- A glowing ring, the iris of a robot's eye on a cart. It spreads the light of separate LEDs.
- Datum: the outer face of a dark visor, on the eye's axis; depths run inward.
- The visor is 3 mm thick, curved outward at 797 mm radius, with a 125 mm hole. The hole is bored 8.9° off the eye's axis and crosses it at 1.5 mm depth.
- In the ring's middle sits a black pupil: a 69.8 mm stem, with a 78 mm shoulder that faces forward at 9 mm depth and is glued to the ring.
- Eighteen white LEDs stand on a 50 mm radius, on a board whose face is at 24 mm depth.
- The ring is fitted from inside and must not fall out forward.
- Sun and rain on its front. 600 a year.

Opal acrylic scatters light and keeps its colour outdoors. The LEDs are 2π × 50 / 18 = 17.5 mm apart, and the ring's back stands 15 mm ahead of their board, so their cones meet before the opal blurs them.

All its shape is round, and 600 a year would not repay a mould, so I turn it from a disc.

The body is 124.4 mm across. Behind it a 135 mm flange, 3 mm thick, holds the ring in and takes the glue. The visor's inner face has curved back to 5.9 mm depth at the flange's rim, so the flange starts at 6 mm. The 70 mm bore fits the pupil's stem, and the back ends at 9 mm on its shoulder. The front stands 1 mm proud of the datum, with a sloped edge.

The visor's hole leans 8.9° against the body, and that sets the body's size. At 124.7 mm across, the gap between them would run from 1.5 mm down to 0.02 mm, too little for a turned ring in a cut hole. At 124.4 mm it runs from 1.7 mm down to 0.17 mm.

The model, in build123d:

```python
"""Eye ring."""

from math import acos, sin, tan
from build123d import *

EYE_D = 125
PUPIL_D = 70
X, Y, Z = Vector(1, 0, 0), Vector(0, 1, 0), Vector(0, 0, 1)


def at(origin, z=Z, x=None):
    """The place with this origin whose z axis, and x axis if given, point these ways."""
    z = Vector(z).normalized()
    x = Vector(x) if x is not None else (X if abs(z.X) < 0.9 else Y)
    return Location(Plane(Vector(origin), x - z * x.dot(z), z))


def path_edges(points, radii, closed=False):
    """Straights and arcs through these corners, each rounded with its radius."""
    points, corners = [Vector(p) for p in points], []
    for k, (p, r) in enumerate(zip(points, radii)):
        if not r:
            corners.append((p, None, p))
            continue
        back, on = (points[k - 1] - p).normalized(), (points[(k + 1) % len(points)] - p).normalized()
        half = acos(back.dot(on)) / 2
        corners.append((p + back * (r / tan(half)), p + (back + on).normalized() * (r / sin(half) - r), p + on * (r / tan(half))))
    edges = []
    for k, (start, middle, end) in enumerate(corners):
        if middle is not None:
            edges.append(Edge.make_three_point_arc(start, middle, end))
        following = corners[(k + 1) % len(corners)][0]
        if (closed or k < len(corners) - 1) and (following - end).length > 1e-4:
            edges.append(Edge.make_line(end, following))
    return edges


def outline(corners, inset=0):
    """A face from corners (u, v) or (u, v, radius), drawn in by inset all round."""
    points = [Vector(*c[:2]) for c in corners]
    ways = [(b - a).normalized() for a, b in zip(points, points[1:] + points[:1])]
    hand = 1 if sum(a.cross(b).Z for a, b in zip(points, points[1:] + points[:1])) > 0 else -1
    moved, radii = [], []
    for k, c in enumerate(corners):
        a, b = Z.cross(ways[k - 1]) * hand, Z.cross(ways[k]) * hand
        moved.append(points[k] + (a + b) * (inset / (1 + a.dot(b))))
        radii.append(c[2] - (inset if a.cross(b).Z * hand > 0 else -inset) if len(c) > 2 else 0)
    return Face(Wire(path_edges(moved[::hand], radii[::hand], closed=True)))


def bores(holes):
    """The cutters for holes given as (middle, direction, diameter, length)."""
    return [Solid.make_cylinder(d / 2, length, Plane(at(Vector(p) - Vector(way).normalized() * (length / 2), way))) for p, way, d, length in holes]


# The body is 0.3 smaller in radius than the visor's hole, which leans against it
EYE_RING = ([(EYE_D / 2 + 5, -9), (EYE_D / 2 + 5, -6), (EYE_D / 2 - 0.3, -6), (EYE_D / 2 - 0.3, -1), (EYE_D / 2 - 2, 1)], [(PUPIL_D / 2, -9), (PUPIL_D / 2, 1)])


def turned(outside, bore=(), holes=()):
    bore = bore or [(0, outside[0][1]), (0, outside[-1][1])]
    with BuildPart() as piece:
        with BuildSketch(Plane.XZ):
            add(outline([*outside, *reversed(bore)]))
        revolve(axis=Axis.Z)
        if holes:
            add(bores(holes), mode=Mode.SUBTRACT)
    return piece.part


result = turned(*EYE_RING)
```
